This piece closes the base of a hydraulic cylinder and passes its thrust to the pivot tube. It is never taken off. We need 1,500 a year.

Take the barrel's base end as datum. The barrel is steel, 50.8 mm in the bore and 60.3 mm outside, its end bevelled at 35 degrees from 52.3 mm diameter outward. The pivot tube is steel too, 38.1 mm in diameter and 76 mm long, with its axis square to the barrel's and 24 mm behind the datum.

Inside, the rod's 14 mm end must come to rest 8 mm in from the datum, striking with up to 31.5 kN. An 8 mm oil hole centred 21 mm in must stay open.

Pressure is 207 bar in work and 310 bar on test. With the piston stalled at the far end, the barrel pulls on the cap with 42 kN. Mud and rain reach the outside.

Everything round it is steel and the joint is permanent, so I turn the cap from S355 bar and weld it all round. The weld is also the seal.

A 50.7 mm spigot centres the cap in the bore. It is 8 mm long, so its face is the rod's stop, and it ends 9 mm short of the oil hole. The shoulder is bevelled at 35 degrees from 52.3 mm, which makes a 70 degree groove with the barrel. The 42 kN over the groove's 707 mm² is 59 MPa.

A milled saddle seats the pivot tube on its true axis, so thrust passes by contact as well as through weld. At the saddle's deepest point 12.95 mm of floor remains. Taken as a disc freely held at its edge, it sees 1.28 × 31,500 / 12.95² = 240 MPa when the rod strikes. At test pressure that becomes 360 MPa, so there it relies on the tube behind it.

The back tapers to 42 mm, leaving an open corner against the tube for the second weld.

CAD program (FreeCAD, mm):

```python
"""Base cap."""

from math import radians, tan

import FreeCAD as App
import Part
from FreeCAD import Vector

EDGE = 0.5  # half the chamfer on the spigot's end
BEVEL = tan(radians(35))  # each flank of a weld groove
TUBE_D, TUBE_L = 38.1, 76
BARREL_X = 24
BORE = 50.8
ROOT_D = 52.3  # barrel and cap are bevelled down to this; the first pass melts the root face onto the spigot
CAP_D, CAP_RIM_L = 58, 4  # under the welds
CAP_BACK_D, CAP_L = 42, 9
CAP_BEVEL_L = (CAP_D - ROOT_D) / 2 * BEVEL
SPIGOT_D, SPIGOT_L = BORE - 0.1, 8

# back, rim, weld bevel, root face, spigot
profile = Part.makePolygon([
    Vector(0, 0, -CAP_L),
    Vector(CAP_BACK_D / 2, 0, -CAP_L),
    Vector(CAP_D / 2, 0, -CAP_RIM_L),
    Vector(CAP_D / 2, 0, -CAP_BEVEL_L),
    Vector(ROOT_D / 2, 0, 0),
    Vector(SPIGOT_D / 2, 0, 0),
    Vector(SPIGOT_D / 2, 0, SPIGOT_L - 2 * EDGE),
    Vector(SPIGOT_D / 2 - 2 * EDGE, 0, SPIGOT_L),
    Vector(0, 0, SPIGOT_L),
    Vector(0, 0, -CAP_L),
])
cap = Part.Face(profile).revolve(Vector(0, 0, 0), Vector(0, 0, 1), 360)

# saddle for the cross tube
tube = Part.makeCylinder(
    TUBE_D / 2, TUBE_L, Vector(TUBE_L / 2, 0, -BARREL_X), Vector(-1, 0, 0)
)
cap = cap.cut(tube).removeSplitter()

result = cap
Part.show(result)
```
